A black acetal valve block has an open air gallery in its rear face, and this piece closes it for good after the valve stems are in. The face is 10 mm wide with round ends and leans 17° from square to the two valve bores. The gallery in it is 7 mm wide and 2.5 deep along the bores. Measured square to the bores from the upper one's axis, its end centres lie 16 mm above and 20.5 mm below, the latter on the lower bore. At full travel the stems' heads, 5.4 mm across, come within 1.2 mm of the face, measured on each bore's axis. Air inside swings 30 kPa either side of room pressure, and a leak would let a pipette drip. The product needs one, so 30,000 a year.

The joint must be airtight and never needs opening, so I weld it by laser. That wants the same plastic on both sides, with the upper one letting the light through: natural acetal over the black block.

The plate is 1.4 mm thick and covers the whole 10 mm face, which leaves a weld land 1.5 mm wide round the gallery. At 30 kPa the air pushes on it with only about 9 N.

A rim 1 mm deep and 0.5 wide drops into the gallery and locates the cover for welding. It is hollow inside for a reason. The face leans, so at the edge of a stem's head it comes 0.8 mm nearer than on the axis, leaving 0.4 mm. A solid plug would be struck by the stems.

The rim is 6.8 mm wide outside and 5.8 inside. At 7 mm, the same as the gallery, it could jam with moulding tolerances and hold the plate off the weld land. With a hollow 5.4 mm wide, the same as a stem's head, it would clear the head by less than 0.1 mm. Each round end stops 0.3 mm short of the gallery's, since the rim is 42.9 mm long and moulding tolerances grow with length. That leaves 0.1 mm of play at each side of the gallery and 0.3 at each end, and the heads still clear the rim by at least 0.1 mm when the cover sits hard to one side.

The cover is injection moulded, parted on its leaning inner face.

CAD program (FreeCAD, mm):

```python
"""Valve cover.

The origin is on the upper bore's axis, 19 mm in front of the block's rear face.
x points down, square to the bores, and z to the rear along them.
"""

import math
import FreeCAD as App
import Part
from FreeCAD import Vector

RAKE = 17
LEAN = math.tan(math.radians(RAKE))
CAP_PITCH = 20.5
BARREL_L = 19
TRAY_W = 10
GALLERY_W = 7
COVER_T = 1.5
PLUG_T = 1
RISER = 16
SIDE_PLAY = 0.1  # between rim and gallery, at each side
END_PLAY = 0.3  # the same at each round end
RIM_T = 0.5


def raked(z, depth, width, inset=0):
    """A slot-shaped layer that leans with the block's rear face, from the gallery's upper end to the lower bore.
    The inset brings in the centres of its round ends."""
    r = width / 2
    upper = -RISER + inset
    lower = CAP_PITCH - inset
    a = Vector(upper, -r, 0)
    b = Vector(lower, -r, 0)
    c = Vector(lower, r, 0)
    d = Vector(upper, r, 0)
    slot = Part.Wire([
        Part.LineSegment(a, b).toShape(),
        Part.Arc(b, Vector(lower + r, 0, 0), c).toShape(),
        Part.LineSegment(c, d).toShape(),
        Part.Arc(d, Vector(upper - r, 0, 0), a).toShape(),
    ])
    column = Part.Face(slot).extrude(Vector(0, 0, 40))

    x = 30
    side = Part.makePolygon([
        Vector(-x, -width, z - x * LEAN),
        Vector(x, -width, z + x * LEAN),
        Vector(x, -width, z + depth + x * LEAN),
        Vector(-x, -width, z + depth - x * LEAN),
        Vector(-x, -width, z - x * LEAN),
    ])
    slab = Part.Face(side).extrude(Vector(0, 2 * width, 0))
    return column.common(slab)


rim_w = GALLERY_W - 2 * SIDE_PLAY
rim_inset = END_PLAY - SIDE_PLAY  # the narrower rim already ends short by the side play
cover = raked(BARREL_L - PLUG_T, PLUG_T, rim_w, rim_inset)
cover = cover.cut(raked(BARREL_L - PLUG_T, PLUG_T, rim_w - 2 * RIM_T, rim_inset))
cover = cover.fuse(raked(BARREL_L, COVER_T, TRAY_W)).removeSplitter()

result = cover
Part.show(result)
```
